Behind a kiosk robot's base sits a removable steel plate with the main socket. Please seal it to the cast base against damp and splashed milk.

Zero is the centre of the base's window, which is 120 high and 84 wide. The milled face round it is at least 118 wide and runs from 81 below zero to 77 above. The plate is 144 high and 114 wide, with 6 mm corners. Six M4 screws go through it, at 58 above, 58 below and level with zero, each 50 to the left and right. Their threads run right through the base's wall. Round each screw a steel bush of Ø6.5 holds the plate 1 mm off the face.

The plate comes off for battery changes, so the seal should stay in place on the base. 400 a year.

The bushes leave a fixed 1 mm gap, so the seal must be soft and thicker than that. A sheet of closed-cell EPDM foam 1.5 mm thick is squeezed by a third, enough to follow a milled face and a laser-cut plate. Closed cells do not soak up milk. A self-adhesive back keeps the seal on the base when the plate comes off.

It has the plate's outline, 144 x 114 mm, and an opening of 120 x 84 mm like the window. That leaves a band 12 mm wide above and below and 15 mm at the sides.

The six holes are Ø8, so the Ø6.5 bushes pass without pinching foam under their ends. Beside the window 4 mm of foam remains inside each middle hole and 3 mm outside it, so each screw is ringed and damp in the gap cannot reach its thread. Foam cannot stop water that creeps under a screw's head: it runs down inside the bush and along the thread into the base. The screws therefore need a sealing nylon patch all round the thread, and new screws once the patch is worn. A flat shape with plain holes is cut from sheet in one go.

CAD program (FreeCAD, mm):

```python
"""Connector gasket, laid flat: x runs up the plate, y across it, and the adhesive face is at z = 0."""

import FreeCAD as App
import Part
from FreeCAD import Vector


def paired(points):
    return [(u, way * v) for u, v in points for way in (1, -1)]


def rounded(length, width, height, r):
    """A block centred on the z axis, with its upright edges rounded."""
    block = Part.makeBox(length, width, height, Vector(-length / 2, -width / 2, 0))
    upright = [e for e in block.Edges if e.BoundBox.ZLength > height / 2]
    return block.makeFillet(r, upright)


BUSH = {3: 5, 4: 6.5}
BUSH_LIP = 0.75
PANEL_HALF = (72, 57)
PANEL_WINDOW = (60, 42)
PANEL_SCREWS = paired([(-58, 50), (0, 50), (58, 50)])
GASKET_SHEET = 1.5
thick = GASKET_SHEET
window = [2 * half for half in PANEL_WINDOW]
cuts = [Part.makeCylinder((BUSH[4] + 2 * BUSH_LIP) / 2, thick, Vector(x, y, 0)) for x, y in PANEL_SCREWS]

piece = rounded(2 * PANEL_HALF[0], 2 * PANEL_HALF[1], thick, 6)
piece = piece.cut(rounded(*window, thick, 2))
for cut in cuts:
    piece = piece.cut(cut)

result = piece
Part.show(result)
```
